Close the gap between two frames of a tilting microscope head against dust and stray light. Take the underside of the lower frame as zero. That frame is a 77 mm disc with a groove round it, 73 mm in diameter at its bottom, from 1.2 to 2.7 mm high. The upper frame ends in a shield-shaped rim, 120 mm long and 92 mm wide, with a bead that stands out 1.2 mm and is 1.5 mm high.

The upper frame tilts by 20 degrees about a cross axis 12.5 mm up. At the front its rim sinks from 28 to 6 mm; at the rear it climbs from 16 to 36 mm. The cover must follow without pushing the head back, and come off for cleaning the optics without tools. Indoor air, some flux fume, 3,000 a year.

A flat rubber skirt would have to stretch to more than twice its height at the rear, and its pull would move the head. So the cover has two outward folds. At the rear they are 12 to 16 mm deep and hold about 60 mm of wall, well over the 34 mm needed at full tilt: the folds open and the rubber hardly stretches. At the front they close up.

The material is black EPDM, which stops light and ages slowly. It is compression moulded in one piece, with walls of 1 to 2 mm, thin enough to strip off the core over the folds.

The foot is a 1.5 mm thick lip with a 71 mm opening; it is stretched over the 77 mm disc and snaps into the groove. The upper edge wraps round the bead from both sides. Both ends hold by their own stretch, so that the cover pulls off by hand. With an opening as wide as the groove's bottom, 73 mm, and an upper edge the size of the rim and its bead, neither would be stretched once it is in place, and neither would grip. So both ends are moulded 3% smaller in plan: the foot's opening is 71 mm, and the upper edge suits a rim of 116 by 89 mm.

CAD program (FreeCAD, mm):

```python
"""Bellows."""

import math

import FreeCAD as App
import Part
from FreeCAD import Vector

STOCK = 0.5  # left on a die casting's seats
CAST_WALL = 3
WEDGE = 5
ROCKER_Z = 12.5
SEAT_Z = 25
RIM_SLOPE = 10.5
RIM = App.Placement(Vector(0, 0, 9.7), App.Rotation(Vector(0, 1, 0), -RIM_SLOPE))
GRIP = 0.97  # both ends are moulded 3% smaller in plan than the frames, so that they hold by their stretch
SHIELD_RIM, SHIELD_TOP = [[GRIP * v for v in plan] for plan in ((-60.5, -50.5, 40, 46, 59.5), (-58.5, -48.5, 38, 44.5, 57.5))]  # plan: rear, corner x and y, half width, front
CORNER_R = 4
FOLDS = [(5.4, 2.5, (-58, -49, 40, 47, 51)), (9.4, 5, (-46, -40, 34.5, 43.5, 47)),
         (13.5, 5.5, (-62, -50, 41, 48, 57.5)), (17, 6.5, (-46, -40, 35, 44, 52.5))]  # ridge, valley, ridge, valley: height, slope, plan
BELLOWS_FOOT, FOLD_T = (-55, -46, 37, 43, 44), 1
FOOT_GROOVE_D, FOOT_GROOVE_Z, RUBBER, BEAD = 73, 1.2, 1.5, 1.2  # the lower frame's groove and the upper frame's bead; the bellows is drawn unstretched


def moved(shape, z, slope=0):
    """A copy of the shape, turned about the Y axis and then raised."""
    shape = shape.copy()
    placement = App.Placement(Vector(0, 0, z), App.Rotation(Vector(0, 1, 0), slope))
    shape.Placement = placement.multiply(shape.Placement)
    return shape


def shield(sizes, inset=0):
    """The plan of the upper frame and of the bellows: a bowed back and a round front."""
    rear, x, y, w, front = [v - inset if v > 0 else v + inset for v in sizes]

    # the side arc runs on from the front arc to the corner, the back arc joins both corners
    side_r = ((front - w - x) ** 2 + (w - y) ** 2) / (2 * (w - y))
    back_r = ((x - rear) ** 2 + y ** 2) / (2 * (x - rear))
    side = Vector(front - w, w - side_r, 0)
    back = Vector(rear + back_r, 0, 0)

    # the corner's round touches both arcs from inside
    to_side, to_back = side_r - CORNER_R, back_r - CORNER_R
    span = side - back
    length = span.Length
    along = (to_back ** 2 - to_side ** 2 + length ** 2) / (2 * length)
    across = math.sqrt(to_back ** 2 - along ** 2)
    ux, uy = span.x / length, span.y / length
    centre = Vector(back.x + ux * along + uy * across, back.y + uy * along - ux * across, 0)
    side_dir = (centre - side).normalize()
    back_dir = (centre - back).normalize()

    half = [
        Vector(front - w, w, 0),
        side + (side_dir + Vector(0, 1, 0)).normalize() * side_r,
        side + side_dir * side_r,
        centre + (side_dir + back_dir).normalize() * CORNER_R,
        back + back_dir * back_r,
    ]
    other = [Vector(p.x, -p.y, 0) for p in reversed(half)]
    points = half + [Vector(rear, 0, 0)] + other + [Vector(front, 0, 0), half[0]]
    return Part.Wire([Part.Arc(*points[i:i + 3]).toShape() for i in range(0, len(points) - 2, 2)])


def loft(sections):
    return Part.makeLoft(sections, True, True)


def rim(inset, rise=0):
    wire = moved(shield(SHIELD_RIM, inset), rise)
    wire.Placement = RIM * wire.Placement
    return wire


def top_skirt():
    """The upper frame's outside, made smaller by GRIP, with the bead for the bellows."""
    skirt = loft([rim(0), moved(shield(SHIELD_TOP), SEAT_Z + STOCK)])
    return skirt.fuse(loft([rim(-BEAD), rim(0.4 - BEAD, RUBBER)])).removeSplitter()


def fold(row, rise=0, inset=0):
    height, slope, plan = row
    return moved(shield(plan, inset), height + rise, -slope)


def on_top(shape):
    return moved(shape, ROCKER_Z, WEDGE)


def bellows_outside():
    rows = [moved(shield(BELLOWS_FOOT), FOOT_GROOVE_Z)]
    for k, row in enumerate(FOLDS):
        rows += [fold(row)] if k % 2 else [fold(row, -FOLD_T), fold(row, FOLD_T)]
    return loft(rows + [on_top(rim(*row)) for row in ((-BEAD - 1.1, -0.8), (-BEAD - 1.1, RUBBER), (-1, RUBBER + 1.2))])


def bellows_room():
    rows = [fold(row, rise, 1.8) for k, row in enumerate(FOLDS) for rise in ((-FOLD_T, FOLD_T) if k % 2 else (0,))]
    foot = moved(shield(BELLOWS_FOOT, 1), FOOT_GROOVE_Z + RUBBER)
    groove = Part.makeCylinder(GRIP * FOOT_GROOVE_D / 2, RUBBER, Vector(0, 0, FOOT_GROOVE_Z))
    return loft([foot, *rows, on_top(rim(CAST_WALL))]).fuse(groove).fuse(on_top(top_skirt())).removeSplitter()


result = bellows_outside().cut(bellows_room()).removeSplitter()
Part.show(result)
```
